- Carries a felt pinion that oils a gear rack, and leads oil to it from a cartridge.
- Datum: the pinion's axis and the back of a 25 mm carriage plate, which has a 60 mm bore there.
- Behind: the pinion, 57 across, turns on a hollow axle with an M8 stud 14 long.
- In front: the oil cartridge, 52 across, with a G1/4 thread 10 long.
- M5 threads in the plate's front, 35 either side of the axis.
- A surrounding flange leaves a round space of 84 in front of the plate.
- The felt must come out forwards, with its holder, when it is worn.
- Load: a few newtons of felt drag.
- 60 a year.

Everything but the two screws lies on one axis, so the holder is turned from 6061 bar. A spigot of 59.96 fills the plate's bore over its full 25 mm and sets the felt's position to the rack. The felt is 57 across and follows the spigot out through the same bore.

The flange is 80 across and 10 thick. It fits the 84 mm space with 2 mm all round, and still holds the two screws at 35, which stay clear of the 52 mm cartridge.

A 6.8 mm hole runs right through. It is the core of the M8 thread at the back, 16 deep for a 14 mm stud, and the oil's way from the G1/4 port in front. That port is threaded 11 deep, so the cartridge can seat on the face.

The model, in build123d:

```python
"""Felt holder. Leads the lubricator's oil into the felt pinion's axle; the felt comes out with it through the carriage."""

from math import radians, tan
from build123d import *

def grid(xs, ys):
    return [(x, y) for x in xs for y in ys]


def both(v, middle=0):
    return [middle - v, middle + v]


PLAY = 0.04
LEAD_IN = 0.5
CLEAR = {3: 3.4, 4: 4.5, 5: 5.5, 6: 6.6, 8: 9, 10: 11, 12: 13.5, 16: 17.5}
CORE = {3: 2.5, 4: 3.3, 5: 4.2, 6: 5, 8: 6.8, 10: 8.5, 12: 10.2, 16: 14, 20: 17.5}
G14 = 13.16
G14_CORE = 11.8
G14_DEPTH = 11
CARRIAGE_T = 25
FELT_WAY = 60
HOLDER_D = 80
HOLDER_T = 10
HOLDER_SCREWS = grid(both(35), [0])
FELT_STUD = 14
UP, DOWN = (Align.CENTER, Align.CENTER, Align.MIN), (Align.CENTER, Align.CENTER, Align.MAX)
FLIP = Rot(180, 0, 0)


def through(points, d):
    with Locations(*points):
        Hole(d / 2)


def blind(places, d, depth):
    with Locations(*places):
        Cylinder(d / 2, depth, align=DOWN, mode=Mode.SUBTRACT)


def drilled(places, d, depth):
    blind(places, d, depth)
    with Locations(*[p * Pos(0, 0, -depth) * FLIP for p in places]):
        Cone(d / 2, 0, d / 2 / tan(radians(59)), align=UP, mode=Mode.SUBTRACT)


def disc(d, z0, z1, mode=Mode.ADD):
    with Locations((0, 0, z0)):
        Cylinder(d / 2, z1 - z0, align=UP, mode=mode)


def rims(part, d, z):
    """The circular edges of that diameter at that height."""
    return [e for e in part.edges().filter_by(GeomType.CIRCLE) if abs(2 * e.radius - d) < 0.01 and abs(e.arc_center.Z - z) < 0.01]


HOLDER_H = CARRIAGE_T + HOLDER_T

spigot = FELT_WAY - PLAY
with BuildPart() as holder:
    disc(spigot, 0, CARRIAGE_T)
    disc(HOLDER_D, CARRIAGE_T, HOLDER_H)
    chamfer(rims(holder, spigot, 0) + rims(holder, HOLDER_D, HOLDER_H), LEAD_IN)
    through([(0, 0)], CORE[8])
    blind([FLIP], 8, FELT_STUD + 2)
    drilled([Pos(0, 0, HOLDER_H)], G14_CORE, G14_DEPTH + 3)
    blind([Pos(0, 0, HOLDER_H)], G14, G14_DEPTH)
    through(HOLDER_SCREWS, CLEAR[5])

result = holder.part
```
